- Front corner upright of a mesh run for rabbits; the run's tall gate hangs on its inner edge.
- Datum: foot and outer edge. The run's cover rests on its top at 660 mm.
- Rails, 35 x 20 mm, are centred 17.5 and 642.5 mm up, with shoulders 35 mm in and tenons 7.8 thick and 15 long.
- Two butt hinges lie against the inner edge. Their screws, 2.5 x 12 mm, sit 133, 155, 505 and 527 mm up, in the middle of the thickness.
- The end panel's upright, 20 mm thick, stands behind, flush with the outer edge. It has pilot holes 107 and 553 mm up, 10 mm in.
- Gate: under 1 kg. An animal may push it with 80 N when shut, half of it on the hinges.
- Stands on wet paving. 6,000 a year.

The post is a cedar stick, 35 x 20 mm and 660 mm long, crosscut, routed, drilled and dipped.

The shut gate's 40 N is shared by four hinge screws, 10 N each across the screw, so small screws in plain wood are enough. Their pilots are 1.7 mm wide and 12 mm deep. Drilling them fixes the hinges' height, so the gate hangs square without measuring. The leaves lie on the surface, and the edge needs no recess.

At each end a mortise 8 mm wide and 16 mm deep takes a rail's tenon with 0.2 mm and 1 mm for glue. The slots run out at the post's ends.

Two 4 mm holes with countersunk seats go through the face, 10 mm from the outer edge, to meet the end panel's pilots.

The model, in OpenSCAD:

```openscad
/*
Gate post. x runs down from its top, though both ends are alike; y = 0 is the middle of its width.

The inner edge is at +y, and the outer face at +z.
*/

$fn = 96;

RUN_H = 660;
W = 35;
T = 20;
SLOT = 8; // width
MORTISE = 16; // depth
RUN_RAILS = [W / 2, RUN_H - W / 2];
GATE_HINGES = 372;
SCREW_D = 3.5;
CLEARANCE = 0.5;
SUNK = 0.5;
SMALL_L = 12;
SMALL_PILOT = 1.7;
RUN_SCREWS = [107, RUN_H - 107];
INSET = (W - T) / 2; // from a post's middle to the middle of the wall behind it
HINGE_HOLES = [-11, 11];
eps = 0.01;

// Children point into the post from its inner edge.
module edge_plane() {
    translate([0, W / 2, 0]) rotate([90, 0, 0]) children();
}

module face_plane() {
    translate([0, 0, T / 2]) children();
}

module mortise() {
    translate([0, 0, -eps])
        linear_extrude(MORTISE + eps)
            hull()
                for (x = [-W / 2, W / 2])
                    translate([x, 0]) circle(d = SLOT);
}

// Clearance and 90 degree seat for a countersunk wood screw.
module screw_hole() {
    seat = SCREW_D + SUNK; // radius, and depth

    translate([0, 0, -T - eps])
        cylinder(d = SCREW_D + CLEARANCE, h = T + 2 * eps);
    translate([0, 0, -seat])
        cylinder(r1 = 0, r2 = seat + eps, h = seat + eps);
}

module pilot_hole() {
    translate([0, 0, -eps]) cylinder(d = SMALL_PILOT, h = SMALL_L + eps);
}

difference() {
    translate([0, -W / 2, -T / 2]) cube([RUN_H, W, T]);

    // mortises, open at the ends of the post
    edge_plane()
        for (x = RUN_RAILS)
            translate([x, 0, 0]) mortise();

    face_plane()
        for (x = RUN_SCREWS)
            translate([x, -INSET, 0]) screw_hole();

    // For the leaves of two 38 mm butt hinges.
    edge_plane()
        for (side = [-1, 1], hole = HINGE_HOLES)
            translate([RUN_H / 2 + side * GATE_HINGES / 2 + hole, 0, 0]) pilot_hole();
}
```
